Design the cover for one shoulder drive under a ceiling robot's base; 450 a year.

Datum: the robot's axis on the base's flat underside; x along the drive, y outward, z up.

- The drive's axis is at y 122, z -140. Its bracket, at x 56 to 168, is 124 mm wide and round below. A 90 mm motor follows, to x 324; its case runs up to 63 K above the hall.
- The arm's 82 mm nose meets the drive at x 46; its 92 mm hub turns at x below 30. The arm stays on when the cover comes off downward.
- A separate foam-faced plate closes whatever opening that needs.
- The arm rises through a notch in the base, whose edge is at x 31 near the centre and x 103 at the rim.
- The base's edge has a radius of 404 mm and can be tapped M3 anywhere on its floor.
- Lowest point allowed: z -250.
- IP40, 40 °C hall, wiped clean. Little tooling money.

The cover carries no load, and 450 a year with little tooling money rules out an injection mould of this size. I form it from 6 mm ABS sheet over a raised tool, then trim it. About 0.20 m² of sheet between the clamps stretches to some 0.37 m², so the wall averages 6 x 0.20 / 0.37 = 3.2 mm, near the 3 mm drawn. It is thinner low on the tool, so the first forming must show at least 2 mm at the brim, where the countersinks are 1.7 mm deep.

The motor's case can reach 40 + 63 = 103 °C. With air on both sides the wall takes about half of that rise, and so reaches some 70 °C; unloaded ABS keeps its shape to about 90 °C.

Forming sets the shape: a round keel of 75 mm radius under the drive, an inner wall with 2° of draft, an outer wall sloping at 44°, and generous radii at the creases. Inside, about 4 mm remains beside the bracket and 7 mm at the motor's end corner. The keel ends at z -218, or about -221 where the sheet keeps its full thickness.

A narrow brim lies against the base and takes seven countersunk M3 screws. Beside the notch there is no brim; the wall runs straight up, 7 mm back from the notch's edge.

A 100 mm hole surrounds the arm's nose, and an 86 mm slot opens it to the wall's upper edge. The 82 mm nose passes with 2 mm on each side, so the cover drops away with the arm in place.

The part in CadQuery (millimetres):

```python
"""Pod cover."""

import cadquery as cq
from math import atan2, cos, degrees, radians, sin, sqrt, tan

SHOULDER_R = 122
CLEAR = {2: 2.4, 2.5: 2.9, 3: 3.4, 4: 4.5, 5: 5.5, 6: 6.6, 10: 11, 16: 17.5}
SINK_D = 6.8
DRAFT = 1.5
SLOPE = tan(radians(DRAFT))


def polar(r, angle):
    return r * cos(radians(angle)), r * sin(radians(angle))


HANG = 140
BASE_TOP_R = 426
MOUTH, THROAT, BAY_R, CHEEK_R, BAY_Y = 103, 31, 60, 40, 322  # half widths and radii of an arm's notch
THROAT_Y = BAY_Y - sqrt((BAY_R + CHEEK_R) ** 2 - (THROAT + CHEEK_R - MOUTH + BAY_R) ** 2)
LOBE = 30
PAD_R = 460
KEEL_Y, KEEL_Z, KEEL_R, POD_SLANT, POD_DRAFT = 128, -143, 75, 44, 2
POD_END_R, POD_SETBACK, CREASE_R, CHEEK_EDGE_R, COVE_R, POD_WALL = 378, 7, 24, 10, 16, 3
BRIM_R, BRIM_Y, BRIM_CORNER, WINDOW_D = 403, 22, 8, 100
SLOT_W = 86  # the window is open to the rim, so that the pod drops past the arm's nose once its own screws are out
POD_HOLES = [*(polar(397.5, LOBE + a) for a in (-23, -7, 9, 25, 41)), (233, 27), (90, 27)]
GEAR_SEAT_Z = 76
PLATE_T = 20
PLATE_FRONT = GEAR_SEAT_Z - PLATE_T


def notch(grow, z=0):
    """One flank of the funnel that an arm rises into, wider all round by grow, and open to the side: a pod's wall."""
    bay, cheek = cq.Vector(MOUTH - BAY_R, BAY_Y), cq.Vector(THROAT + CHEEK_R, THROAT_Y)
    angle = degrees(atan2(cheek.y - bay.y, cheek.x - bay.x))
    turn = bay + cq.Vector(*polar(BAY_R + grow, angle))
    return (
        cq.Workplane("XY", origin=(0, 0, z))
        .moveTo(MOUTH + grow, BAY_Y)
        .threePointArc(bay + cq.Vector(*polar(BAY_R + grow, angle / 2)), turn)
        .threePointArc(cheek - cq.Vector(*polar(CHEEK_R - grow, angle / 2)), (THROAT + grow, THROAT_Y))
        .lineTo(THROAT + grow, -50)
        .lineTo(-60, -50)
        .lineTo(-60, 500)
        .lineTo(MOUTH + grow, 500)
        .close()
    )


def flank(grow, low, high):
    """A notch as a solid; with the casting's draft it is wider below."""
    return cq.Solid.makeLoft([notch(grow - SLOPE * z, z).val() for z in (low, high)], True)


def creases(solid, below):
    """The sharp edges of a solid under that height."""
    sharp = []
    for e in solid.Edges():
        middle = e.positionAt(0.5)
        if middle.z < below - 1:
            one, other = [f.normalAt(middle) for f in solid.Faces() if any(e.isSame(edge) for edge in f.Edges())]
            if one.dot(other) < 0.99:
                sharp.append(e)
    return sharp


def pod_form(inset):
    """The pod on a slab, set in from its outside: a keel along the drive, cut by the base's circle and the notch, where its wall runs straight up to the base."""
    keel, lean, high, low, brim = KEEL_R - inset, tan(radians(POD_DRAFT)), 40, KEEL_Z - KEEL_R - 12, inset - POD_WALL
    inner, outer = [cq.Vector(KEEL_Y, KEEL_Z) + cq.Vector(*polar(keel, a)) for a in (180 + POD_DRAFT, POD_SLANT - 90)]
    end = (
        cq.Workplane("XZ")
        .moveTo(0, low)
        .lineTo(POD_END_R - inset + SLOPE * low, low)
        .lineTo(POD_END_R - inset + SLOPE * high, high)
        .lineTo(0, high)
        .close()
        .revolve(90, (0, 0, 0), (0, 1, 0))
    )
    pod = (
        cq.Workplane("YZ")
        .moveTo(inner.x, inner.y)
        .threePointArc((KEEL_Y, KEEL_Z - keel), (outer.x, outer.y))
        .lineTo(outer.x + (2 * high - outer.y) / tan(radians(POD_SLANT)), 2 * high)
        .lineTo(inner.x - (2 * high - inner.y) * lean, 2 * high)
        .close()
        .extrude(PAD_R)
        .intersect(end)
    )
    pod = pod.newObject([e for e in creases(pod.val(), high) if e.positionAt(0.5).x > 1]).fillet(CREASE_R - inset)

    slab = cq.Workplane("XY", origin=(0, 200, brim)).box(470, 480, high + 20, centered=(False, True, False))
    pod = pod.union(slab)

    def in_cove(e):
        middle = e.positionAt(0.5)
        return (
            abs(middle.z - brim) < 0.01
            and e.BoundingBox().zlen < 0.01
            and 1 < middle.x < PAD_R
            and 0 < middle.y < BASE_TOP_R
        )

    pod = pod.edges().filter(in_cove).fillet(COVE_R + inset)
    pod = pod.cut(cq.Workplane(obj=flank(POD_SETBACK + inset, low, high + 30)))
    cheek_edges = [
        e
        for e in creases(pod.val(), high)
        if e.BoundingBox().zmax < 1 and e.positionAt(0.5).x < MOUTH + 2 * POD_SETBACK
    ]
    return pod.newObject(cheek_edges).fillet(CHEEK_EDGE_R - inset)


def brim_outline(depth):
    return (
        cq.Workplane("XY")
        .circle(BRIM_R)
        .extrude(depth)
        .intersect(cq.Workplane("XY", origin=(0, BRIM_Y, 0)).box(500, 500, 500, centered=(False, False, True)))
        .cut(notch(POD_SETBACK - 1).extrude(depth))
        .edges("|Z")
        .filter(lambda e: e.Center().y < BRIM_Y + 1 or e.Center().y > BAY_Y + 1)
        .fillet(BRIM_CORNER)
    )


def keyhole(d, width, high, depth):
    """A circle about the shoulder's axis and a strip upward from it, in a plane square to that axis."""
    return (
        cq.Workplane("YZ", origin=(0, SHOULDER_R, -HANG))
        .circle(d / 2)
        .extrude(depth)
        .union(
            cq.Workplane("YZ", origin=(0, SHOULDER_R, -HANG))
            .center(0, high / 2)
            .rect(width, high)
            .extrude(depth)
        )
    )


# a face that looks down, so y is reversed on it
underside = cq.Workplane(cq.Plane(origin=(0, 0, -POD_WALL), xDir=(1, 0, 0), normal=(0, 0, -1)))

cover = (
    pod_form(0)
    .intersect(brim_outline(KEEL_Z - KEEL_R - 10))
    .cut(pod_form(POD_WALL))
    .copyWorkplane(underside)
    .pushPoints([(x, -y) for x, y in POD_HOLES])
    .cskHole(CLEAR[3], SINK_D, 90, depth=POD_WALL + 1)
    .cut(keyhole(WINDOW_D, SLOT_W, HANG + 1, PLATE_FRONT))
)

result = cover
```
